- Closes the lower right side of an electrics tower, lets cooling air through and keeps hands off mains parts.
- Datum: middle of the opening, on the frame's outer face; x across, y up.
- The opening is 524 wide and 614 high, between steel tubes 38 deep. The panel should lie flush with them.
- Four tabs, 20 square and tapped M4, have their holes at (±252, ±297). Their faces are 1.2 behind the frame's outer face.
- Electrics begin 38 behind that face.
- The tower's fan moves up to 135 m³/h, shared by three vented panels: about 45 m³/h here.
- It is removed for service with a screwdriver and carries only its own weight.
- Its four screws must earth it to the frame, as it covers mains parts.
- Indoor air; 40 a year.

At 40 a year a press tool would not pay, so the panel is laser cut from 1.21 mm DC01, folded and powder coated. That thickness brings it flush when it rests on the tabs.

It measures 521 x 611 mm, which leaves 1.5 mm all round for coating and the welded frame's scatter. All four edges are folded back 14 mm to stiffen the thin sheet, well short of the electrics. The folds stop 20 mm from each corner, so flat ears remain to lie on the tabs, each with a 4.5 mm hole for its M4 screw. The seats under the screws' heads are masked before coating, so that the screws meet bare steel and earth the panel.

Air passes through two rows of 23 slots, 232 mm above and below the middle, so it reaches the electrics both low and high. Each slot is 41 x 4 mm, too narrow for a finger, and leans 15°. Together they open 46 x 161 = 7400 mm², so 45 m³/h flows at about 1.7 m/s.

The part in CadQuery (millimetres):

```python
"""Lower right panel."""

import cadquery as cq

CLEAR = {3: 3.4, 4: 4.5, 5: 5.5, 6: 6.6}
DEPTH = 600
BAY_TOP, FRAME_Z = 785, 95
TUBE = 38
PANEL_T = 1.21
SILL_Z, LINTEL_Z = FRAME_Z + TUBE, BAY_TOP - TUBE
SIDE_OPEN = DEPTH - 2 * TUBE
GAP = 1.5
PANEL_FOLD = 14
TAB = 20
VENT_COUNT, VENT_PITCH, VENT_LONG, VENT_WIDE, VENT_LEAN, VENT_EDGE = 23, 18.8, 41, 4, 15, 75


def folded(out, t, fold, wide):
    """Sheet edge bent back to an inside radius of one thickness."""
    root = 2.5 * t
    return (
        cq.Workplane("YZ")
        .moveTo(out - root, 0)
        .lineTo(out - 2 * t, 0)
        .tangentArcPoint((out, -2 * t), relative=False)
        .lineTo(out, -fold)
        .lineTo(out - t, -fold)
        .lineTo(out - t, -2 * t)
        .tangentArcPoint((out - 2 * t, -t), relative=False)
        .lineTo(out - root, -t)
        .close()
        .extrude(wide / 2, both=True)
    )


def tray(w, h, t, fold, ear, turns=(0, 90, 180, 270)):
    """A panel with its face on z = 0 and its edges folded back; ears are flat corners that take the screws."""
    root = 2.5 * t
    body = cq.Workplane("XY").rect(w, h).extrude(-t).edges("|Z").fillet(1)
    for turn in turns:
        along, out = (w, h / 2) if turn % 180 == 0 else (h, w / 2)
        length = along - 2 * ear
        # bend reliefs
        relief = cq.Workplane("XY").box(length + 2 * t, 2 * root, 4 * t).translate((0, out, 0))
        body = body.cut(relief.rotate((0, 0, 0), (0, 0, 1), turn))
        body = body.union(folded(out, t, fold, length).rotate((0, 0, 0), (0, 0, 1), turn))
    return body


w, h = SIDE_OPEN, LINTEL_Z - SILL_Z

panel = tray(w - 2 * GAP, h - 2 * GAP, PANEL_T, PANEL_FOLD, ear=TAB)

screw_holes = (
    cq.Workplane("XY")
    .rarray(w - TAB, h - TAB, 2, 2)
    .circle(CLEAR[4] / 2)
    .extrude(-PANEL_T)
)
vents = (
    cq.Workplane("XY")
    .rarray(VENT_PITCH, h - 2 * VENT_EDGE, VENT_COUNT, 2)
    .slot2D(VENT_LONG, VENT_WIDE, 90 - VENT_LEAN)
    .extrude(-PANEL_T)
)

result = panel.cut(screw_holes).cut(vents)
```
